This part holds one motor of a small indoor quadcopter out from its centre plate. We need 100 a year.

Take the motor's upright axis as datum. The plate's edge is 33.9 mm inward, square to the arm. It has a notch 4.2 mm wide and 5.7 mm deep, with 0.7 mm inside corners and a mouth rounded to 0.9 mm. The plate is 1.6 mm thick; both faces are flush. A strip 8 mm wide lies under the joint and reaches to 26.2 mm from the axis; the arm is glued on it.

The motor's rubber grommet fits a 9 mm hole in a 1.6 mm panel from above; its upper flange is 12.2 mm across. Two 0.6 mm leads run inward underneath and must come up on top before they meet the strip.

The motor lifts 0.34 N. Keep it light and stiff.

A maple stick 1.6 mm thick suits both the grommet and the plate, and with the grain along the arm it is stiff for its weight. At 8 mm wide it matches the strip. Beyond the strip's end it bends 0.34 x 26.2³ / (3 x 10,000 x 2.73) = 0.07 mm.

The ring is 13.6 mm across, so the grommet's flange rests fully on wood. That leaves 2.3 mm round the bore, with short grain on two sides. The bore is therefore routed while the stick is still whole. A 0.3 mm chamfer on top lets the grommet in, and 22 mm fillets blend the ring into the arm.

The tongue is 4 x 5.5 mm, leaving 0.2 mm for glue.

The leads rise through a 2 mm hole 24.4 mm from the axis, whose edge is 0.8 mm short of the strip. The stress there is 0.34 x 24.4 / (6 x 1.6²/6) = 3.2 MPa, low for maple.

The model, in FreeCAD:

```python
"""Arm. The motor's axis is the origin; the root and its tongue lie toward -x."""

import math
import FreeCAD as App
import Part
from FreeCAD import Vector

STICK_T = 1.6
CORNER_R = 0.7  # the router bit rounds the inside corners
LEAD_IN = 0.3  # chamfer at the grommet's bore
MOTOR_PITCH = 88
MOTOR_R = MOTOR_PITCH / math.sqrt(2)
DECK_L = 59
DECK_W = 45
DECK_CORNER = 12
ROOT_R = (DECK_L / 2 + DECK_W / 2 - DECK_CORNER) / math.sqrt(2)  # centre to a cut corner
ARM_L = MOTOR_R - ROOT_R
ARM_W = 8
RING_D = 13.6
RING_BORE = 9  # seat of the grommet
FLARE_R = 22
TONGUE_W = 4
TONGUE_L = 5.5
LEAD_HOLE_R = 37.8  # from the craft's centre
LEAD_HOLE_D = 2


def short_arc(centre, start, end):
    """The shorter arc about a centre, from start to end."""
    toward = (start + end) * 0.5 - centre
    middle = centre + toward * ((start - centre).Length / toward.Length)
    return Part.Arc(start, middle, end).toShape()


ring_r = RING_D / 2
tip_x = -ARM_L - TONGUE_L
tongue_y = TONGUE_W / 2

# each flare is tangent to the ring and to the arm's side
flare_y = ARM_W / 2 + FLARE_R
flare_x = -math.sqrt((ring_r + FLARE_R) ** 2 - flare_y ** 2)
flare_centre = Vector(flare_x, flare_y, 0)
flare_end = flare_centre * (ring_r / (ring_r + FLARE_R))

# one side of the plan, from the tongue's tip to the ring
p1 = Vector(tip_x, tongue_y - CORNER_R, 0)
p2 = Vector(tip_x + CORNER_R, tongue_y, 0)
p3 = Vector(-ARM_L - CORNER_R, tongue_y, 0)
p4 = Vector(-ARM_L, tongue_y + CORNER_R, 0)
p5 = Vector(-ARM_L, ARM_W / 2, 0)
p6 = Vector(flare_x, ARM_W / 2, 0)
side = [
    short_arc(Vector(tip_x + CORNER_R, tongue_y - CORNER_R, 0), p1, p2),
    Part.LineSegment(p2, p3).toShape(),
    short_arc(Vector(-ARM_L - CORNER_R, tongue_y + CORNER_R, 0), p3, p4),
    Part.LineSegment(p4, p5).toShape(),
    Part.LineSegment(p5, p6).toShape(),
    short_arc(flare_centre, p6, flare_end),
]
other_side = [e.mirror(Vector(0, 0, 0), Vector(0, 1, 0)) for e in reversed(side)]
ring = Part.Arc(flare_end, Vector(ring_r, 0, 0), Vector(flare_end.x, -flare_end.y, 0)).toShape()
tip = Part.LineSegment(Vector(tip_x, -p1.y, 0), p1).toShape()

plan = Part.Face(Part.Wire(side + [ring] + other_side + [tip]))
arm = plan.extrude(Vector(0, 0, STICK_T))

arm = arm.cut(Part.makeCylinder(RING_BORE / 2, STICK_T + 2, Vector(0, 0, -1)))
arm = arm.cut(Part.makeCone(RING_BORE / 2, RING_BORE / 2 + LEAD_IN, LEAD_IN, Vector(0, 0, STICK_T - LEAD_IN)))
arm = arm.cut(Part.makeCylinder(LEAD_HOLE_D / 2, STICK_T + 2, Vector(LEAD_HOLE_R - MOTOR_R, 0, -1)))

result = arm
Part.show(result)
```
